This is the consumable of a titanium sublimation pump: heated by current, it gives off titanium vapour for 1 to 3 minutes at a time. Datum: the floor of the live socket, heights into the chamber.

The live socket is 2.2 mm wide and 7.5 mm deep, with a screw pressing sideways. The other end lies in a clamp between 12 and 19 mm, in a 2.4 mm notch, and should show just below it. The two axes are parallel and 9.7 mm apart. Nothing may rise above 86 mm.

The supply gives 48 A, at most 52 A, and about 4 V is available here. Release at least 1 mg of titanium a minute without sagging onto a neighbour. Users fit it with gloves. 900 a year, plus spares.

The current is given and the length hardly changes the temperature, so the diameter is the main choice. About 106 mm of free wire, 2 mm thick, has some 53 mΩ hot. At 52 A it sheds 143 W from 6.7 cm² and reaches about 1,570 °C. At 1.5 mm it would melt; at 2.5 mm it would stay below 1,300 °C. The voltage is 52 × 0.053 = 2.8 V. The vapour rate still has to be measured.

Pure titanium would sag at that heat. The alloy with 15% molybdenum stays stiff as the titanium leaves.

It is annealed wire, cut and bent once round a pin. The bend's radius is 4.86 mm, half the spacing of the legs and 2.4 wire diameters, which the wire takes without cracking. The long leg stands on the socket's floor, and the short one ends 0.5 mm below the clamp, where the fitter can see it. The top is at 64.5 mm.

CAD program (build123d, mm):

```python
"""Filament.

Origin: on the long leg's axis where the bend begins, 58.6 mm above the floor of the live socket; Z points into the chamber.
Sizes ending in _Z count from the flange's sealing face, 138.5 mm below that floor.
"""

from build123d import *

ROD_CIRCLE = 22
LIVE_TIP_Z = 146
WIRE_D, WIRE_HOLE = 2, 2.2
FILAMENT_TIP_Z = 203
COLLAR_L = 7
COLLAR_Z = 138
COLLAR_TURN = -105
CLAMP_Z = 150.5
CLAMP_TURN = -60
CLAMP_BORE = 5.8
CLAMP_PLAY = 0.02
TIP_D = CLAMP_BORE - CLAMP_PLAY
NOTCH_AT = (TIP_D + WIRE_D) / 2
WINDOW_L = 6
WIRE_DEPTH = LIVE_TIP_Z - COLLAR_Z - (COLLAR_L - WINDOW_L) / 2  # the socket's depth; its floor is level with the sill of an opening in the live rod's side, WINDOW_L high
WIRE_SHIFT = (WIRE_HOLE - WIRE_D) / 2  # the screw presses the wire on the far wall of its hole
LONG_LEG_AT = Vector(ROD_CIRCLE / 2, 0) - Vector(WIRE_SHIFT, 0).rotate(Axis.Z, COLLAR_TURN)
SHORT_LEG_AT = Vector(NOTCH_AT, 0).rotate(Axis.Z, CLAMP_TURN)
BEND_R = (SHORT_LEG_AT - LONG_LEG_AT).length / 2
BEND_Z = FILAMENT_TIP_Z - BEND_R - WIRE_D / 2
LEG_THROUGH = 0.5
LONG_LEG = BEND_Z - LIVE_TIP_Z + WIRE_DEPTH
SHORT_LEG = BEND_Z - CLAMP_Z + LEG_THROUGH

with BuildPart() as filament:
    with BuildLine(Plane.XZ):
        Line((0, -LONG_LEG), (0, 0))
        TangentArc((0, 0), (2 * BEND_R, 0), tangent=(0, 1))
        Line((2 * BEND_R, 0), (2 * BEND_R, -SHORT_LEG))
    with BuildSketch(Plane.XY.offset(-LONG_LEG)):
        Circle(WIRE_D / 2)
    sweep()

result = filament.part
```
